- Upper half of a plain bearing in a pool cleaner. It holds the inner ends of two coaxial shafts that rock by 3° in opposition, four times a second, in gritty water without grease.
- Datum: the shafts' axis, with x = 0 midway between them.
- The shafts are 12.8 to 13.0 mm across and hollow, with an 8 mm bore. They end at x = ±11 and must not drift inward.
- The lower half meets this piece in the plane of the axis. It is 44 mm long and 23 wide, with an ear under the screw, 14 mm wide and out to y = −19.5, and two notches at x = ±16, each 4.2 mm wide, from y = 9.3 outward.
- One 4.2 mm screw with a 9 mm washer comes from above at y = −13.5.
- In a jam each shaft pushes 18 N sideways, and 14 N up or down.
- 20,000 a year.

Slow rocking in water calls for acetal on the bare shafts. The cap is half a sleeve, bored to 13.3 mm and about 2.35 mm thick, which a core forms in one pull.

With a single screw on one side, the cap tends to tip about the far end of its ear, at y = −19.5. Two shafts lifting at once give 28 N × 19.5 / 6 = 91 N in the screw. A 4.2 mm screw carries that.

On the other side two lugs, 3.8 mm wide, drop into the notches of the lower half. They line up the bores and keep the cap from swinging round the screw; they do not hold it down.

Two ribs hang from the roof of the bore, each 0.3 mm inside a shaft's end. They reach down to 3 mm above the axis, and so bear on the wall of the hollow shaft. That stops both shafts from drifting inward without a separate spacer.

CAD program (build123d, mm):

```python
"""Saddle cap. Two lugs key it in the base, and two ribs space the shaft ends."""

import math
from build123d import *

DRAFT = 0.7
WALL = 2.5
PLAY = 0.3
CLEAR = 4.6
PIVOT_Z = 32
SHAFT_D = 13
SHAFT_IN = 11
BAR_Z = 23
SADDLE_X = 22
SADDLE_SCREW = (0, -13.5)


def tan(angle):
    return math.tan(math.radians(angle))


SIDE = Plane.YZ  # sketches in (y, z), extruded along +x


def outline(points, inset=0.0):
    """A closed outline through corners (u, v) or (u, v, radius), anticlockwise, moved inward by inset."""
    ends = []
    for before, corner, after in zip([points[-1], *points], points, [*points[1:], points[0]]):
        p = Vector(corner[:2])
        a, b = (p - Vector(before[:2])).normalized(), (Vector(after[:2]) - p).normalized()
        turn = math.atan2(a.cross(b).Z, a.dot(b))
        inward = Vector(-a.Y - b.Y, a.X + b.X).normalized()
        p += inward * (inset / math.cos(turn / 2))
        r = max(corner[2] - math.copysign(1, turn) * inset, 0.2) if len(corner) > 2 and corner[2] else 0
        reach = r * abs(math.tan(turn / 2))
        ends.append((p - a * reach, p + inward * math.copysign(r / math.cos(turn / 2) - r, turn), p + b * reach, r))
    edges = []
    for (start, middle, end, r), following in zip(ends, [*ends[1:], ends[0]]):
        edges += [Edge.make_three_point_arc(start, middle, end)] if r else []
        edges.append(Edge.make_line(end, following[0]))
    return Wire(edges)


def rect(u0, u1, v0, v1, r=0.0):
    (u0, u1), (v0, v1) = sorted((u0, u1)), sorted((v0, v1))
    return [(u0, v0, r), (u1, v0, r), (u1, v1, r), (u0, v1, r)]


def drafted(points, start, end, draft=DRAFT, on=Plane.XY, inset=0.0):
    """The outline drawn from level start to level end, narrowing by the draft."""
    return Solid.make_loft([on.offset(start).location * outline(points, inset), on.offset(end).location * outline(points, inset + abs(end - start) * tan(draft))], True)


def tapered(at, d, start, end, draft=DRAFT, on=Plane.XY):
    """A round post of diameter d at level start, narrowing by the draft to level end."""
    base = Plane(on.from_local_coords((*at, start)), on.x_dir, on.z_dir * math.copysign(1, end - start))
    height = abs(end - start)
    return Solid.make_cone(d / 2, d / 2 - height * tan(draft), height, base) if draft else Solid.make_cylinder(d / 2, height, base)


def pad(points, *sizes, mode=Mode.ADD, **words):
    """Adds a drafted outline, or a list of them, to the part in hand."""
    add([drafted(p, *sizes, **words) for p in (points if isinstance(points[0], list) else [points])], mode=mode)


def boss(at, d, start, end, draft=DRAFT, on=Plane.XY, mode=Mode.ADD):
    """Adds a post, or a pattern of them, to the part in hand."""
    add([tapered(p, d, start, end, draft, on) for p in (at if isinstance(at, list) else [at])], mode=mode)


def bore(at, d, start, end, draft=0, on=Plane.XY):
    boss(at, d, start, end, draft, on, Mode.SUBTRACT)


def half_saddle():
    """Half a sleeve over the inner ends of both shafts, with an ear for the screw; z = 0 is the split."""
    hole = SHAFT_D / 2 + PLAY / 2
    with BuildSketch(SIDE) as section:
        Circle(PIVOT_Z - BAR_Z)
        Rectangle(23, 2 * WALL)
        Circle(hole, mode=Mode.SUBTRACT)
        split(bisect_by=Plane.XZ, keep=Keep.BOTTOM)
    add(extrude(SIDE * section.sketch_local, SADDLE_X, both=True, mode=Mode.PRIVATE) & drafted(rect(-SADDLE_X, SADDLE_X, -20, 20), 0, 12))
    pad(rect(-7, 7, SADDLE_SCREW[1] - 6, -9, 2), 0, WALL, 0)
    bore(SADDLE_SCREW, CLEAR, 0, WALL)


with BuildPart() as cap:
    half_saddle()
    for way in (-1, 1):
        pad(rect(way * 16 - 1.9, way * 16 + 1.9, 9.5, 11.5), 0, -WALL, 0)
        pad(rect(way * (SHAFT_IN - 2.3), way * (SHAFT_IN - 0.3), -4.5, 4.5), 7.2, 3)

result = cap.part
```
